Two castors under each end of a spraying cart need a beam across the machine. Positions are from the centre plane.

- Castors: 310 mm to each side, under plates 8 mm thick, 70 mm across the cart and 100 mm along it, whose tops are 118 mm above the floor.
- Frame: two uprights of 40 × 40 mm 304 stainless tube, 217 mm to each side, ending 158 mm above the floor.
- Covers: their inner faces are 350 mm to each side.
- Bumper arms of the same tube butt against the beam's side, 205 mm out.

A full cart on uneven floor puts 2.5 kN on a castor, whose wheel can trail 35 mm outward of its swivel. The beam passes over wet heating pipes and gets fertiliser drips. Yearly need: 120.

Plates and uprights leave 40 mm of height. The beam is a plain length of 40 × 40 × 3 mm 304 tube, the same as the uprights and arms, so the welds to them join equal walls.

It runs through from castor to castor. With both loaded, the two overhangs balance each other through the middle. Two separate stubs would each put 2,500 N × 128 mm = 320 N m into an upright.

The worst section is between the uprights. If they take none of the bending, it carries the full 320 N m of a wheel that trails outward: on 4,760 mm³, that is 67 MPa.

At 680 mm long it reaches 340 mm to each side. That supports nearly the full width of the castor plates and leaves 10 mm to the covers for an end plug.

There are no holes. The plates and arms are welded on, so a saw cut at each end finishes the piece.

CAD program (CadQuery, mm):

```python
"""Castor beam, built about its own middle.

x runs along the beam, across the cart, from the centre plane; z is up, and z = 0 lies 138 mm above the floor.
"""

import cadquery as cq

TUBE, TUBE_WALL, TUBE_R = 40, 3, 5
BEAM_L = 680

bore = (
    cq.Workplane("XY")
    .box(BEAM_L, TUBE - 2 * TUBE_WALL, TUBE - 2 * TUBE_WALL)
    .edges("|X")
    .fillet(TUBE_R - TUBE_WALL)
)

result = (
    cq.Workplane("XY")
    .box(BEAM_L, TUBE, TUBE)
    .edges("|X")
    .fillet(TUBE_R)
    .cut(bore)
)
```
